The tilting wrist of a welding robot carries the last rotary drive and 6 kg of tool. Datum is the point where the tilt axis (y) meets the tool axis (x, forward).

It hangs in a fork with cheeks at y = −68 and 76. On the −y side a reducer output faces it at y = −63: 60 pilot, eight M6 on a 32 circle, a 4 mm dowel at 24 from the axis. That output is closed behind, so its screws must come from inside the wrist. On the +y side a 35 × 47 × 7 bearing sits at y = 66 to 73. To set the tilt's zero, a 6 mm pin comes through the fork's −y cheek into the wrist, 68 from the tilt axis and 13° above the tool axis.

The tool drive bolts on at x = 96: seven M4 on 104, two 4 mm dowels on the same circle. Its motor, 40 square and 120 long, reaches back from there, 42 off the tool axis toward +y, and goes in last. A 24 mm cable runs along the tool axis, through a sleeve on the drive's back; the sleeve's 66 mm flange and its screw heads reach 4.7 mm back from x = 96, and the 50 mm lip of its cable bush 12 mm. Tilt torque peaks at 74 N m. Spatter; 300 a year.

The cable takes the middle, so the wrist is a front disc with a cheek on one side and a motor box on the other. I sand-cast it in A356, treated to T6, and mill it from four sides.

The cheek is 12 mm thick under the reducer's screws. Eight M6 at 7 kN each, with friction of 0.15, hold 8 × 7,000 × 0.15 × 0.016 = 134 N m against the 74 N m peak. The dowel only sets the angle.

Those screws need a way in. A driver enters through the bearing's seat before the bearing is in, crosses the empty motor box, and passes eight 10.5 mm holes in the box's inner wall. This works because the motor goes in last.

The box is cored 44 × 46 mm, which leaves the motor 2 to 3 mm a side. The cheek face at y = −65 and the bearing boss at 73 each clear the fork by 3 mm. After milling the wrist is tumbled, then painted with its seats, joint faces and holes masked.

The part in FreeCAD (millimetres):

```python
"""Wrist."""

import math
import FreeCAD as App
import Part
from FreeCAD import Vector


def circle(d, u=0, v=0):
    """Outlines are circles (u, v, radius), anticlockwise, joined by tangents; a negative radius is hollow."""
    return [(u, v, d / 2)]


def oblong(u0, u1, v0, v1, r):
    return [(u0 + r, v0 + r, r), (u1 - r, v0 + r, r), (u1 - r, v1 - r, r), (u0 + r, v1 - r, r)]


def grown(shape, by):
    return [(u, v, r + by) for u, v, r in shape]


def polar(r, angle, u=0, v=0):
    return u + r * math.cos(math.radians(angle)), v + r * math.sin(math.radians(angle))


def ring(count, d, start=0, u=0, v=0):
    return [polar(d / 2, start + 360 * k / count, u, v) for k in range(count)]


DRAFT = 1.5
BLEND = 2.5
STOCK = 3
EDGE = 0.5
DRILL_POINT = 140
BEARING_GRIP = 0.02
PITCH = {3: 0.5, 4: 0.7, 5: 0.8, 6: 1, 8: 1.25, 10: 1.5, 12: 1.75}
TAP_DRILL = {3: 2.5, 4: 3.3, 5: 4.2, 6: 5, 8: 6.8, 10: 8.5, 12: 10.2}
CLEAR = {3: 3.4, 4: 4.5, 5: 5.5, 6: 6.6, 8: 9, 10: 11}
HEAD = {3: 5.5, 4: 7, 5: 8.5, 6: 10, 8: 13, 10: 16}
WRIST_DOWEL = 4
GAUGE_PIN = 6
BEAM_TILT = 13
J5_FACE = -63
J5_OUTPUT = 60
J5_OUTPUT_SCREWS = ring(8, 32, 22.5)
J5_DOWEL = [(24, 0)]
J5_ZERO = [polar(68, BEAM_TILT)]
J5_DOWEL_DEEP = 8
AXLE_BEARING = (35, 47, 7)
DISC_R, DISC_BACK, DISC_FRONT, CHEEK_R, CHEEK_OUT, CHEEK_IN = 60, 85, 96, 38, -65, -51
MOTOR_BOX, MOTOR_BOX_HALF, WRIST_BOSS = [(-48, 22, 7), (86, 22, 7), (86, 61, 7), (-39, 53, 16)], 34, 73
J6_OFFSET = 1 * (56 + 28) / 2
J6_CASE_SCREWS = ring(8, 104)[1:]
J6_DOWELS = [polar(52, 112.5), polar(52, 247.5)]
SLEEVE_FLANGE = 66
SLEEVE_ROOM = 5.5


def point(axis, level, u=0, v=0):
    """The point at level on an axis; u and v are the other two coordinates, in the order x, y, z."""
    return Vector(*{"X": (level, u, v), "Y": (u, level, v), "Z": (u, v, level)}[axis[-1]])


def toward(way):
    return point(way, float(way[0] + "1"))


def seat(way, level, u=0, v=0, spin=0):
    """A place whose z points the way given."""
    x, z = point(way, 0, 1, 0), toward(way)
    turn = App.Rotation(x, z.cross(x), z) * App.Rotation(Vector(0, 0, 1), spin)
    return App.Placement(point(way, level, u, v), turn)


def arcs(shape):
    """For each circle of an outline: the points where the outline meets it, is half way round it, and leaves it."""
    pairs = zip(shape, shape[1:] + shape[:1])
    normals = [math.degrees(math.atan2(b[1] - a[1], b[0] - a[0]) - math.acos((a[2] - b[2]) / math.dist(a[:2], b[:2]))) for a, b in pairs]
    sweeps = [(normals[k] - normals[k - 1]) % 360 - 360 * (r < 0) for k, (_, _, r) in enumerate(shape)]
    return [[polar(r, normals[k - 1] + sweeps[k] * share, u, v) for share in (0, 0.5, 1)] for k, (u, v, r) in enumerate(shape)]


def outline(axis, level, shape):
    if len(shape) == 1:
        u, v, r = shape[0]
        round_ = Part.Circle(point(axis, level, u, v), point(axis, 1), r)
        round_.XAxis = point(axis, 0, *polar(1, 97))
        return Part.Wire([round_.toShape()])
    bends = [[point(axis, level, *p) for p in arc] for arc in arcs(shape)]
    edges = []
    for arc, after in zip(bends, bends[1:] + bends[:1]):
        edges.append(Part.Arc(*arc).toShape())
        edges.append(Part.LineSegment(arc[2], after[0]).toShape())
    return Part.Wire(edges)


def pad(axis, start, end, shape):
    """Extrudes an outline along an axis from one level to another."""
    return Part.Face(outline(axis, start, shape)).extrude(point(axis, end - start))


def drafted(half, shape, radius=0, angle=DRAFT):
    """An outline drawn out from the parting at z = 0 to both ends, with draft, and a radius on the ends' edges."""
    lean = half * math.tan(math.radians(angle))
    sections = [outline("Z", level, grown(shape, -by)) for level, by in ((-half, lean), (0, 0), (half, lean))]
    solid = Part.makeLoft(sections, True, True)
    if not radius:
        return solid
    rims = [e for e in solid.Edges if abs(abs(e.CenterOfMass.z) - half) < 1e-4]
    return solid.makeFillet(radius, rims)


def turned(profile):
    """Revolves a profile of (radius, z) points about the z axis."""
    points = [Vector(r, 0, z) for r, z in profile]
    return Part.Face(Part.makePolygon(points + points[:1])).revolve(Vector(0, 0, 0), Vector(0, 0, 1), 360)


def cut(way, level, high, shape, mouth=None):
    """A milled seat, pocket or bore with its floor at level and high of metal over it.
    mouth: the level of a fit's lead-in chamfer."""
    if mouth is None:
        return [Part.Face(outline(way, level, shape)).extrude(toward(way) * (high + 0.5))]
    (u, v, r), mouth = shape[0], abs(mouth - level)
    tool = turned([(0, 0), (r, 0), (r, mouth - EDGE), (r + EDGE + 0.3, mouth + 0.3), (0, mouth + 0.3)])
    return [tool.transformed(seat(way, level, u, v, 97).toMatrix())]


def skim(way, level, high):
    """A whole side faced off at level; way points out of the metal, high is the stock on it."""
    return cut(way, level, high, circle(300))


def holes(way, level, at, d, depth, kind="drill"):
    """Like holes that enter at level: "drill", "tap" or "ream"."""
    r, core, deep = d / 2, d / 2, depth
    if kind == "tap":
        core, deep = TAP_DRILL[d] / 2, depth + 2 * PITCH[d]
    elif kind == "ream":
        core, deep = r - 0.1, depth + 1
    profile = [(0, 0.5), (r, 0.5), (r, -depth)]
    if core < r:
        profile += [(core, -depth), (core, -deep)]
    profile.append((0, -deep - core / math.tan(math.radians(DRILL_POINT / 2))))
    tool = turned(profile)
    return [tool.transformed(seat(way, level, *p, spin=7).toMatrix()) for p in at]


def blend(body, added, radius=BLEND):
    """Adds a piece to the body and rounds its root."""
    joined = body.fuse(added).removeSplitter()
    old = Part.Compound([e for e in body.Edges + added.Edges if not e.Degenerated])
    root = []
    for e in joined.Edges:
        if e.Degenerated:
            continue
        middle = Part.Vertex(e.valueAt((e.FirstParameter + e.LastParameter) / 2))
        if middle.distToShape(old)[0] > 1e-3:
            root.append(e)
    return joined.makeFillet(radius, root)


def wrist_body():
    cheek = pad("Y", CHEEK_OUT - 5, CHEEK_IN + 10, [(0, 0, CHEEK_R), (DISC_BACK + 4, -20, 6), (DISC_BACK + 4, 20, 6)])
    cheek = cheek.common(drafted(CHEEK_R + 2, oblong(-60, 110, CHEEK_OUT - 1.5, CHEEK_IN + 3, 4), angle=1.2))
    disc = pad("X", DISC_BACK - 10, DISC_FRONT + 10, circle(2 * DISC_R))
    disc = disc.common(drafted(DISC_R + 2, oblong(DISC_BACK - 1, DISC_FRONT + 4, -90, 90, 4)))
    body = disc.fuse(cheek).removeSplitter()
    body = blend(body, drafted(MOTOR_BOX_HALF, MOTOR_BOX, 5), 6)
    boss = pad("Y", 60, WRIST_BOSS + STOCK, circle(60))
    boss = boss.common(drafted(32, oblong(-40, 40, 50, WRIST_BOSS + STOCK - 0.1, 4)))
    return blend(body, boss)


def wrist_cores():
    return [
        pad("X", -46, 130, oblong(J6_OFFSET - 22, J6_OFFSET + 22, -23, 23, 6)),
        pad("X", DISC_BACK - 6, 130, [(0, 0, 27), (30, -16.5, 6), (30, 16.5, 6)]),
        pad("Y", 50, 100, circle(38)),
    ]


WRIST_CUTS = [
    # front
    skim("+X", DISC_FRONT, 4),
    # room for the sleeve's flange
    cut("+X", DISC_FRONT - SLEEVE_ROOM, SLEEVE_ROOM, circle(SLEEVE_FLANGE + 2)),
    # J6 case screws
    holes("+X", DISC_FRONT, J6_CASE_SCREWS, 4, 14, "tap"),
    # J6 ring dowels
    holes("+X", DISC_FRONT, J6_DOWELS, 4, 7, "ream"),
    # cheek face
    skim("-Y", CHEEK_OUT, 1.5),
    # J5 output pilot
    cut("-Y", J5_FACE, J5_FACE - CHEEK_OUT, circle(J5_OUTPUT), CHEEK_OUT),
    # J5 output screws
    holes("-Y", J5_FACE, J5_OUTPUT_SCREWS, CLEAR[6], CHEEK_IN - J5_FACE + 5),
    # J5 dowel
    holes("-Y", J5_FACE, J5_DOWEL, WRIST_DOWEL, J5_DOWEL_DEEP, "ream"),
    # flute in the cheek
    cut("-Y", CHEEK_OUT + 2, 2, oblong(40, 80, -7, 7, 6.5)),
    # J5 zero pin
    holes("-Y", CHEEK_OUT, J5_ZERO, GAUGE_PIN, 8, "ream"),
    # bearing boss
    cut("+Y", WRIST_BOSS, STOCK, circle(76)),
    # bearing seat
    cut("+Y", WRIST_BOSS - AXLE_BEARING[2], AXLE_BEARING[2], circle(AXLE_BEARING[1] - BEARING_GRIP), WRIST_BOSS),
    # way to the cheek
    cut("+Y", 61, 5, circle(AXLE_BEARING[1] - 3)),
    # driver holes
    holes("+Y", 22, J5_OUTPUT_SCREWS, HEAD[6] + 0.5, 9),
    # cheek, inside
    cut("+Z", -CHEEK_R - 2, 2 * CHEEK_R + 4, oblong(-CHEEK_R - 14, 44, CHEEK_IN, CHEEK_IN + 22, 10.5)),
]

wrist = wrist_body()
for tools in [wrist_cores()] + WRIST_CUTS:
    for tool in tools:
        wrist = wrist.cut(tool)

result = wrist.removeSplitter()
Part.show(result)
```
